- This small coupling joins a gear motor to the crank that swings a ball launcher's head from side to side.
- Motor shaft: 3 mm with a flat, 2.5 mm over the flat. It stands 4.5 mm out of the plate that carries the motor.
- Crank: 2.8 mm thick, bore 6.7 mm, its outer face level with the shaft's tip. A sprung tooth with a 90 degree point reaches in to 2.86 mm from the axis.
- The crank must follow at 0.06 N m and slip at about 0.12 N m, when somebody pushes the head. It must then find its drive again by itself, in any position.
- 30 rpm, dry, indoors.
- 20,000 a year.

The hub is the notched half of a slip clutch. Its rim is 6.6 mm across and 2.8 mm thick, like the crank. Three V notches, 0.4 mm deep, match the tooth. After a slip the tooth drops in again within a third of a turn, and it doesn't matter in which notch.

At 0.12 N m the notch's flank carries at most 55 N on 0.57 x 2.8 mm, about 35 MPa. PA6 stands that, and as a press fit it is tough enough not to split. The D bore is 0.06 mm tighter than the shaft and grips over the full 4.2 mm, which leaves 0.3 mm to the plate.

It is moulded. The rim is round between the notches, since the tooth runs over it, and so the gate can't lie there. A flat for it, 0.7 mm deep, would be 2.6 mm from the axis. The tooth reaches in only to 2.86 mm, so it would hang loose there over some 49 degrees. The flat's ends would rise at 38 degrees, not 45, and let the tooth slip at about 0.12 x 0.78 = 0.09 N m; at 0.06 N m it would stay in the flat and never reach a notch.

Instead, a pin gate sits on the outer end face, in a dimple 1.2 mm across and 0.7 mm deep, so that its stub can't stand out of the face. The dimple is 2.1 mm from the axis on the side of the bore's flat, where it leaves 0.5 mm to the bore and 0.6 mm to the rim.

The model, in FreeCAD:

```python
"""Pan hub."""

import math

import FreeCAD as App
import Part
from FreeCAD import Vector

GATE_SINK = 0.7  # where a gate lies on a face that seats or runs, so that its stub stands clear
GATE_D = 1.2
GATE_OFF = 2.1  # from the axis, between the bore's flat and the rim
CRANK_Z = 252
PLATE_Z = 256.5
PAN_SHAFT_D = 3
PAN_SHAFT_FLAT = 2.5
PAN_SHAFT_L = 7
CRANK_T = 2.8
CLUTCH_D = 6.6
CLUTCH_NOTCH = 0.4


def d_section(d, over_flat):
    """A shaft or bore with a flat toward +y."""
    r = d / 2
    y = over_flat - r
    x = math.sqrt(r**2 - y**2)
    left, right = Vector(-x, y, 0), Vector(x, y, 0)
    arc = Part.Arc(left, Vector(0, -r, 0), right).toShape()
    flat = Part.LineSegment(right, left).toShape()
    return Part.Face(Part.Wire([arc, flat]))


def clutch_tooth(tight=0):
    """A V of 90 degrees that points at the axis from -y."""
    tip = CLUTCH_D / 2 - CLUTCH_NOTCH - tight
    points = [Vector(0, -tip, 0), Vector(-1, -tip - 1, 0), Vector(1, -tip - 1, 0)]
    return Part.Face(Part.makePolygon(points + points[:1]))


hub = Part.makeCylinder(CLUTCH_D / 2, CRANK_T)
notch = clutch_tooth().extrude(Vector(0, 0, CRANK_T))
for angle in (0, 120, 240):
    hub = hub.cut(notch.rotated(Vector(0, 0, 0), Vector(0, 0, 1), angle))
hub = hub.fuse(Part.makeCylinder(2.5, PLATE_Z - CRANK_Z - 0.3))
hub = hub.cut(d_section(PAN_SHAFT_D - 0.06, PAN_SHAFT_FLAT - 0.06).extrude(Vector(0, 0, PAN_SHAFT_L)))
# dimple for the gate; the rim stays round for the tooth
hub = hub.cut(Part.makeCylinder(GATE_D / 2, GATE_SINK, Vector(0, GATE_OFF, 0)))

result = hub.removeSplitter()
Part.show(result)
```
